- Carries motion and high voltage to the tip of a spray gun's paint needle. It is pushed in from behind.
- Datum: the rear face of the needle's front piece, valve shut; distances run backward.
- Front piece: M2.5 thread reaching 8.5 mm ahead of the datum, with a mouth cone of 15 degrees a side from 3.0 down to 2.5 mm. A conductive pad inside ends 7.1 mm ahead and wants 0.4 mm of squeeze.
- Packing lip, 2.96 mm bore, at about 15. A sprung contact touches the side of a 3 mm needle at 30.5; with no needle it moves in 0.3 mm.
- Air-valve shaft, 3.6 mm bore, from 33 to 94.5. Two M3 nuts, 2.4 mm high each, start at 96.1 and are adjusted there.
- A fixed stub stands at 112. Travel 2.4 mm back; pull up to 41 N.
- Paint, solvent; 240 a year.

Packing life depends on a straight, smooth rod, so this is 3 mm 316 stainless with both ends turned and the length then ground centreless. It conducts, so it needs no separate wire.

The front end must pass a tight lip and a sprung pin without cutting either. It starts as an M2.5 thread with a 0.5 mm chamfer, drops to a 1.9 mm relief, then rises to 3 mm on a 15 degree taper that lifts both gently. The same taper closes against the front piece's mouth and keeps paint out of the thread. The tip stands 7.5 mm ahead of the joint, which squeezes the pad by 0.4.

The relief is the weakest section: 41 N on 2.8 mm2 is 14 MPa.

Behind, an M3 thread from 95 to 106.5 mm gives the nuts room for setting. Drawn back 2.4 mm, the end still clears the stub by 3 mm.

The model, in OpenSCAD:

```openscad
// Rear needle. z runs backward, and z = 0 lies 14.5 behind the brief's datum, which is at NEEDLE_JOINT.

$fn = 96;

NEEDLE_JOINT = -14.5;
NEEDLE_D = 3;
NEEDLE_END = 92;

NEEDLE_TIP = NEEDLE_JOINT - 7.5;
NEEDLE_THREAD = [2.5, 0.45];  // diameter, pitch
NEEDLE_RELIEF_D = 1.9;
NEEDLE_TAPER = 15;
NEEDLE_RELIEF_Z = NEEDLE_JOINT - 3;

TIP_CHAMFER = 0.5;
END_CHAMFER = 0.4;

// Point (radius, z) where the taper has diameter d
function on_needle_taper(d) =
    [d / 2, NEEDLE_JOINT - (NEEDLE_D - d) / 2 / tan(NEEDLE_TAPER)];

module rear_needle() {
    rotate_extrude()
        polygon([
            [0, NEEDLE_TIP],
            [NEEDLE_THREAD[0] / 2 - TIP_CHAMFER, NEEDLE_TIP],
            [NEEDLE_THREAD[0] / 2, NEEDLE_TIP + TIP_CHAMFER],
            [NEEDLE_THREAD[0] / 2, NEEDLE_RELIEF_Z],
            [NEEDLE_RELIEF_D / 2, NEEDLE_RELIEF_Z],
            on_needle_taper(NEEDLE_RELIEF_D),
            [NEEDLE_D / 2, NEEDLE_JOINT],
            [NEEDLE_D / 2, NEEDLE_END - END_CHAMFER],
            [NEEDLE_D / 2 - END_CHAMFER, NEEDLE_END],
            [0, NEEDLE_END]
        ]);
}

rear_needle();
```
